Needed: the plate of a leading suspension arm for the first road wheel on each side of a 750 kg tracked robot, 120 a year. Positions are (astern, up) from the arm's pivot.
- Wheel: 136 across, its 58 mm hub tube at (−78, −95). Pivot tube: 34 outside.
- Another wheel, 92 across, is fixed ahead at (−202, −30), in the same plane. They must not touch.
- Damper: shoulder screw with 12 mm of M12 thread at (−60, 35), pushing forward and down.
- Stop: a fixed post, 24 across, at 42 from the pivot, 55° above astern. Allow 4° of droop.
- The plate must lie between 8 and 25 from the wheel's mid-plane.
- Nose-first landing at 2 g puts 7.4 kN upward on the wheel.
- It runs in mud and water.

The fixed wheel ahead sets the travel. At 12° of rise the two rims are still 2 mm apart; at 20° they would overlap by 12. The arm therefore stops at 12° up and 4° down, which gives the wheel 18 mm of rise.

A curved slot, 26 wide, does this round the fixed post. A hard landing leaves about 13 kN on its end, beyond what the damper takes. This bends the 9 mm wall there across the 26 mm opening: 13 kN × 26 / 8 is 42 N·m, which on a 9 × 12 section makes some 260 MPa. The strip outside the slot gives sideways, which throws more on the wall's foot, up to twice that moment. Yield starts there at 58 N·m, so the foot does yield, and a hard landing may leave a slight set in the slot's end. The loop folds only at about 20 kN (three times the wall's plastic moment of 86 N·m, over 13 mm), so it holds, by a factor of 1.5.

The plate is laser-cut from 12 mm S355. That equals the damper screw's thread length, and leaves 5 mm to the edge of the allowed space. The arm has the form of a bell crank: one limb down to the wheel, a shorter one forward to the damper.

Beside the pivot, 5.7 kN at 97 mm on a 42 × 12 section makes 160 MPa. The wheel's 14 mm offset raises that to roughly 240, against a yield of 355. Pivot and hub tubes are welded in.

CAD program (CadQuery, mm):

```python
"""Front arm. Its pivot is the origin, x runs astern and y up; z counts from the plate's own face, not from the wheel's mid-plane."""

from math import acos, atan2, cos, degrees, dist, radians, sin
import cadquery as cq

WELD_PLAY = 0.4  # of a cut hole round what is welded into it
HUB_D = 58
ARM_T = 12
BOSS_D = 34
ARM_WHEEL = (-78, -95)
ARM_CRANK = (-60, 35)
FRONT_BUMP = 12
DROOP = 4
STOP_R, STOP_ANGLE, STOP_D, STOP_WEB = 42, 55, 24, 9


def polar(r, angle, about=(0, 0)):
    return about[0] + r * cos(radians(angle)), about[1] + r * sin(radians(angle))


def lever(a, ra, b, rb):
    """Two circles and the web between their tangents."""
    heading, spread = degrees(atan2(b[1] - a[1], b[0] - a[0])), degrees(acos((ra - rb) / dist(a, b)))
    return (
        cq.Workplane("XY")
        .moveTo(*polar(ra, heading + spread, a))
        .threePointArc(polar(ra, heading + 180, a), polar(ra, heading - spread, a))
        .lineTo(*polar(rb, heading - spread, b))
        .threePointArc(polar(rb, heading, b), polar(rb, heading + spread, b))
        .close()
        .extrude(ARM_T)
    )


def arc_slot(start, end, width):
    """A round-ended slot along the stop's arc."""
    r, middle = width / 2, (start + end) / 2
    return (
        cq.Workplane("XY")
        .moveTo(*polar(STOP_R + r, start))
        .threePointArc(polar(STOP_R + r, middle), polar(STOP_R + r, end))
        .threePointArc(polar(r, end + 90, polar(STOP_R, end)), polar(STOP_R - r, end))
        .threePointArc(polar(STOP_R - r, middle), polar(STOP_R - r, start))
        .threePointArc(polar(r, start - 90, polar(STOP_R, start)), polar(STOP_R + r, start))
        .close()
        .extrude(ARM_T)
    )


wheel = ARM_WHEEL
crank = ARM_CRANK
low = -DROOP
high = FRONT_BUMP

spare = degrees(0.8 / STOP_R)
way = (STOP_ANGLE + low + spare, STOP_ANGLE + high - spare)

result = (
    lever((0, 0), 20, wheel, 24)
    .union(lever((0, 0), 21, crank, 14))
    .union(lever((0, 0), 22, polar(STOP_R - 8, STOP_ANGLE + (low + high) / 2), 18))
    .union(arc_slot(*way, STOP_D + 2 + 2 * STOP_WEB))
    .union(cq.Workplane("XY").circle(26).extrude(ARM_T))
    .union(cq.Workplane("XY").pushPoints([wheel]).circle(HUB_D / 2 + 10).extrude(ARM_T))
    .cut(arc_slot(*way, STOP_D + 2))
    .cut(cq.Workplane("XY").circle((BOSS_D + WELD_PLAY) / 2).extrude(ARM_T))
    .cut(cq.Workplane("XY").pushPoints([wheel]).circle((HUB_D + WELD_PLAY) / 2).extrude(ARM_T))
    .cut(cq.Workplane("XY").pushPoints([crank]).circle(12 / 2).extrude(ARM_T))
)
```
